- Holds a ball bearing in the end of a conveyor roller's steel tube, turns with the tube, and forms the moving half of a non-rubbing dirt seal.
- Datum: the bearing's outer face on the axis; plus is towards the rail, which is at +11.5 mm. Stay 3 mm clear of it.
- Bearing 6002: 32 mm outside, from 0 to -9 mm. Touch only its outer ring; the inner ring is 20.4 mm across.
- Tube: bore 47 ±0.15 mm, 50 mm outside, end at +0.5 mm. After assembly its last 7 mm is swaged inward, to a 45.5 mm bore and 48.6 mm outside at the end.
- Standing cap: an outer ring, 37.2 to 39.2 mm in diameter at its tip at +1.5 mm, and 39.4 mm outside at +7.7 mm; an inner ring, 27.8 to 29.8 mm, with its tip at +2.5 mm; underside about 6.8 mm up between them.
- Load: 1,000 N radial, turning; 150 N axial.
- 0 to 35 °C, dust, splashes.
- 200,000 a year.

Between the 32 mm bearing and the 47 mm bore lie 7.5 mm to fill, with a seal on the front. That is a moulding, in PA6 because it must snap and spring. Solid plastic would sink, so a hub and a sleeve are joined by a web and twelve ribs.

The sleeve grips the tube on twelve pads between the ribs. At 47.4 mm they stay tight in the largest bore, while flats at 46.6 mm keep the stiff ribs off the steel. Behind the rim a neck follows the swaged tube, which locks the housing in. It is an undercut, so the mould needs side slides.

The bearing's seat is only 0.08 mm tight, to spare its clearance. A snap edge of 0.35 mm, 2.2% strain, keeps the ring in, and the floor touches only the ring's outer 2 mm.

In front, a lip rises to +6 mm between the cap's rings, and a groove round it drains water. The narrowest gap is 0.63 mm.

CAD program (CadQuery, mm):

```python
"""Bearing housing."""

from math import cos, radians, sqrt, tan
import cadquery as cq

DRAFT, FINE_DRAFT, SEAT_DRAFT = 1, 0.6, 0.5  # on walls, on ribs, and on seats and bores
TUBE_D, TUBE_WALL = 50, 1.5
SWAGE_L, SWAGE_R = 7, 35  # each end is swaged inward along an arc
BEARING_D = 32
BEARING_W = 9
BEARING_CORNER = 0.3
TUBE_PRESS = 0.4  # on the housing's pads, which spring in between its ribs
OUTER_RING_PRESS = 0.08  # light, so that the bearing keeps its clearance
RIM_Z, RIM_TOP, RIM_TOP_D, RIM_ARC = 0.5, 7, 42, 25  # the rim meets the tube's edge at RIM_Z
RIM_LAND = 0.4  # a blunt edge, which stops the housing on the tube's end
HOUSING_END = -14.5
HOUSING_WALL, SLEEVE_WALL = 2, 1.5
SEAT_FLATS = 46.6  # across the flats that keep the tube off the ribs and leave a pad between each two
LEAD_L, LEAD_STEP = 2.5, 0.6  # lead-in for the tube
PAD_RAMP = 1.5  # the pads run out into the neck, which the swage just meets
FLOOR_BORE, FLOOR_LAND, FLOOR_RELIEF = 21, 2, 0.5  # only the land touches the outer ring
SNAP_EDGE, SNAP_Z, SNAP_RAMP_Z = 0.35, 0.3, 3
LIP_BORE, LIP_D, LIP_TOP = 32.6, 34.4, 6
GROOVE_D, GROOVE_Z, GROOVE_FILLET = 40.4, 0, 1
POCKET_FILLET, RIB_FILLET = 0.8, 0.5
HOUSING_RIBS, HOUSING_RIB_T, RIB_STEP = 12, 1.2, 0.5  # ribs and the pockets between them
TUBE_R = TUBE_D / 2
TUBE_BORE = TUBE_D - 2 * TUBE_WALL
SWAGE_Z = RIM_Z - SWAGE_L
FLOOR_Z = -BEARING_W - HOUSING_WALL
SLEEVE_R, HUB_R = TUBE_BORE / 2 - SLEEVE_WALL, BEARING_D / 2 + HOUSING_WALL
WEB_Z = GROOVE_Z - HOUSING_WALL


def swaged(along, depth=0):
    """The tube's radius so far along the swage, and so deep under its outside."""
    return TUBE_R - SWAGE_R + sqrt((SWAGE_R - depth) ** 2 - along**2)


def draft(length, angle=DRAFT):
    return length * tan(radians(angle))


def on_seat(diameter, z):
    """The point at height z on a drafted seat or bore that has this diameter at the bearing's middle."""
    return diameter / 2 + draft(z + BEARING_W / 2, SEAT_DRAFT), z


def rib_pocket():
    """The room between two ribs: deep between hub and sleeve, shallow over the floor."""
    pitch, inner_r = 360 / HOUSING_RIBS, FLOOR_BORE / 2 - HOUSING_WALL
    section = (
        cq.Sketch()
        .polygon([
            (inner_r, HOUSING_END), (SLEEVE_R, HOUSING_END), (SLEEVE_R - draft(WEB_Z - HOUSING_END), WEB_Z),
            (HUB_R, WEB_Z), (HUB_R - draft(WEB_Z - FLOOR_Z), FLOOR_Z), (inner_r, FLOOR_Z), (inner_r, HOUSING_END),
        ])
        .vertices(cq.selectors.BoxSelector((FLOOR_BORE / 2, FLOOR_Z - 1, -1), (SLEEVE_R, WEB_Z + 1, 1)))
        .fillet(POCKET_FILLET)
    )
    top, bottom = HOUSING_RIB_T / 2, HOUSING_RIB_T / 2 - draft(WEB_Z - HOUSING_END, FINE_DRAFT)
    rib = (
        cq.Workplane("YZ")
        .polyline([(-top, WEB_Z), (-bottom, HOUSING_END), (bottom, HOUSING_END), (top, WEB_Z)])
        .close()
        .extrude(TUBE_R)
    )
    return (
        cq.Workplane("XZ")
        .placeSketch(section)
        .revolve(pitch, (0, 0, 0), (0, 1, 0))
        .cut(rib)
        .cut(rib.rotate((0, 0, 0), (0, 0, 1), pitch))
        .edges("not (%CIRCLE or <Z)")
        .fillet(RIB_FILLET)
    )


pad_r, seat, floor_r = (TUBE_BORE + TUBE_PRESS) / 2, BEARING_D - OUTER_RING_PRESS, FLOOR_BORE / 2
land_r, relief_z = BEARING_D / 2 - FLOOR_LAND, -BEARING_W - FLOOR_RELIEF
waist, neck = (swaged(PAD_RAMP, TUBE_WALL), SWAGE_Z + PAD_RAMP), (swaged(SWAGE_L, TUBE_WALL), RIM_Z)
rim, tip = (swaged(SWAGE_L), RIM_Z + RIM_LAND), (RIM_TOP_D / 2, RIM_TOP)
pocket = rib_pocket()
housing = (
    cq.Workplane("XZ")
    .moveTo(*waist)
    .radiusArc(neck, TUBE_WALL - SWAGE_R)  # neck under the swage
    .lineTo(rim[0], RIM_Z)
    .lineTo(*rim)
    .radiusArc(tip, -RIM_ARC)
    .polyline([
        (GROOVE_D / 2 + draft(RIM_TOP - GROOVE_Z), RIM_TOP), (GROOVE_D / 2, GROOVE_Z),  # water groove
        (LIP_D / 2 + draft(LIP_TOP - GROOVE_Z), GROOVE_Z), (LIP_D / 2, LIP_TOP),  # labyrinth lip
        (LIP_BORE / 2 + draft(LIP_TOP - SNAP_RAMP_Z), LIP_TOP), (LIP_BORE / 2, SNAP_RAMP_Z),
        (BEARING_D / 2 - SNAP_EDGE, SNAP_Z), on_seat(seat, -BEARING_CORNER),  # snap edge
        on_seat(seat, -BEARING_W),  # housing seat 6002
        (land_r, -BEARING_W), (land_r - FLOOR_RELIEF, relief_z), (floor_r, relief_z),  # floor
        (floor_r, FLOOR_Z - RIB_STEP), (SLEEVE_R - RIB_STEP, HOUSING_END),  # the ribs' sloping backs
        (pad_r - LEAD_STEP, HOUSING_END), (pad_r, HOUSING_END + LEAD_L), (pad_r, SWAGE_Z),  # tube seat
    ], includeCurrent=True)
    .close()
    .revolve(360, (0, 0, 0), (0, 1, 0))
    .edges("%CIRCLE")
    .edges(cq.selectors.BoxSelector((-TUBE_R, -TUBE_R, GROOVE_Z - 0.1), (TUBE_R, TUBE_R, GROOVE_Z + 0.1)))
    .fillet(GROOVE_FILLET)
)
for i in range(HOUSING_RIBS):
    housing = housing.cut(pocket.rotate((0, 0, 0), (0, 0, 1), i * 360 / HOUSING_RIBS))

# A flat over each rib; the pads are what is left of the round between them
flats = (
    cq.Workplane("XY", origin=(0, 0, HOUSING_END))
    .transformed(rotate=(0, 0, 180 / HOUSING_RIBS))
    .circle(TUBE_R)
    .polygon(HOUSING_RIBS, SEAT_FLATS / cos(radians(180 / HOUSING_RIBS)))
    .extrude(WEB_Z - HOUSING_END)
)

result = housing.cut(flats)
```
